On each driven wheel, two aluminium rim sheets of 2.5 are clamped to a steel hub by three M8 studs on a 68 circle. We need the part under the nuts, which spreads their force over the soft sheets. The hub's 36 mm pilot stands 8 out of the rim, in the middle. The studs stand 17 out, and their lock nuts are 13 across flats and 9.2 high. Peak torque at the wheel is 73 N m. The part stays visible in the centre of a white cover and gets wiped with wet cloths, so it mustn't rust or shed paint when the nuts turn. Two per robot, 120 a year.

Three washers would press into the soft sheets one by one. A single plate links the nuts and spreads their load over a ring round the pilot as well.

It has a centre of 48 and three lobes, 20 wide, that end round the studs. Each lobe leaves 5.5 round its 9 mm hole, and carries the nut's whole face. The bore is 36.4, so it slips over the pilot. Radii of 4 join lobes and ring.

The studs set the thickness: 17 less the nut's 9.2 leaves 7.8. At 6 the plate is stiff, and the studs still show 1.8 beyond the nuts. The pilot stands 2 proud of it. Peak torque asks 73 / 0.034 / 3 = 716 N of each stud, little for an M8.

Laser-cut stainless 304 needs no coating that a nut could scrape off.

The part in CadQuery (millimetres):

```python
"""Hub flange."""

import math
import cadquery as cq

CLEARANCE = {3: 3.4, 4: 4.5, 5: 5.5, 6: 6.6, 8: 9, 10: 11}
STUD_R, HUB_D, FLANGE_D, FLANGE_LOBE, FLANGE_T = 34, 36, 48, 20, 6


def trefoil():
    body = cq.Workplane("XY").circle(FLANGE_D / 2).extrude(FLANGE_T)
    lobe = (
        cq.Workplane("XY")
        .center(STUD_R / 2, 0)
        .slot2D(STUD_R + FLANGE_LOBE, FLANGE_LOBE)
        .extrude(FLANGE_T)
    )
    for k in range(3):
        body = body.union(lobe.rotate((0, 0, 0), (0, 0, 1), 360 * k / 3))
    return (
        body.edges("|Z")
        .filter(lambda e: abs(math.hypot(e.Center().x, e.Center().y) - FLANGE_D / 2) < 0.01)
        .fillet(4)
    )


flange = (
    trefoil()
    .faces(">Z")
    .workplane(origin=(0, 0, 0))
    .hole(HUB_D + 0.4)
    .faces(">Z")
    .workplane(origin=(0, 0, 0))
    .polarArray(STUD_R, 0, 360, 3)
    .hole(CLEARANCE[8])
)

result = flange
```
